An autoclave's pipework needs one standard screwed connection, for safety valves, plugs, a thermometer, a temperature sensor and a pressure switch.

- Every instrument has an R3/8 taper thread to ISO 7 and screws in about 10 mm.
- The connection is welded on in three kinds of place: the end of a 15.9 mm tube with a 1.6 mm wall; a 12.5 mm hole in the side of a pipe; a 13 mm hole in a 3 mm boiler wall.
- It must locate itself in each place while it is welded.
- A clear way of at least 6 mm runs through it. Probes up to 4 mm thick pass down it.
- It sees steam at up to 1.8 bar, and spanner loads.
- Seven go into each machine, so 840 a year.

One spigot has to suit three seats. The tightest is the 12.5 mm hole; the tube's bore is 12.7 mm. A spigot 12.3 mm across and 4 mm long enters them all and holds the piece square for welding.

A 9 mm way through it leaves a 1.65 mm spigot wall, enough to locate the piece and to back the weld. The weld joins the tube's 1.6 mm end to the body's shoulder, which is 6.6 mm thick from the way to the outside, so the arc is kept mainly on the body, or the tube burns through first. The way also passes the 4 mm probes with room for steam.

The body is 22.2 mm across and 30 mm long. The Rp3/8 thread is parallel, as ISO 7 allows for a taper male, and 15 mm deep, so a 10 mm engagement never bottoms. The tap drill runs on 2.7 mm for the tap's lead. About 2.8 mm of wall stays round the thread for the spanner load; steam pressure is trivial here.

Stainless 304 bar is turned, drilled and tapped.

The model, in FreeCAD:

```python
"""Socket."""

from math import radians, tan
import FreeCAD as App
import Part
from FreeCAD import Vector

BSP38 = (16.66, 1.337, 15)
SPIGOT_D = 12.3
SPIGOT_L = 4
PASSAGE = 9
SOCKET_D = 22.2
SOCKET_L = 30
SOCKET_THREAD = 15


def drilled(d, depth):
    """A blind hole that ends in the drill's point."""
    point = d / 2 / tan(radians(59))
    tip = Part.makeCone(0, d / 2, point, Vector(0, 0, -depth - point))
    bore = Part.makeCylinder(d / 2, depth + 2, Vector(0, 0, -depth))
    return bore.fuse(tip)


length = SOCKET_L
spigot_l = SPIGOT_L

piece = Part.makeCylinder(SOCKET_D / 2, length)
rim = [e for e in piece.Edges if e.CenterOfMass.z > length - 0.01]
piece = piece.makeChamfer(0.5, rim)

spigot = Part.makeCylinder(SPIGOT_D / 2, spigot_l, Vector(0, 0, -spigot_l))
piece = piece.fuse(spigot)

passage = Part.makeCylinder(PASSAGE / 2, length + spigot_l + 2, Vector(0, 0, -spigot_l - 1))
piece = piece.cut(passage)

thread = Part.makeCylinder(BSP38[0] / 2, SOCKET_THREAD + 1, Vector(0, 0, length - SOCKET_THREAD))
piece = piece.cut(thread)

drill = drilled(BSP38[2], SOCKET_THREAD + 2 * BSP38[1])
piece = piece.cut(drill.translated(Vector(0, 0, length)))

result = piece.removeSplitter()
Part.show(result)
```
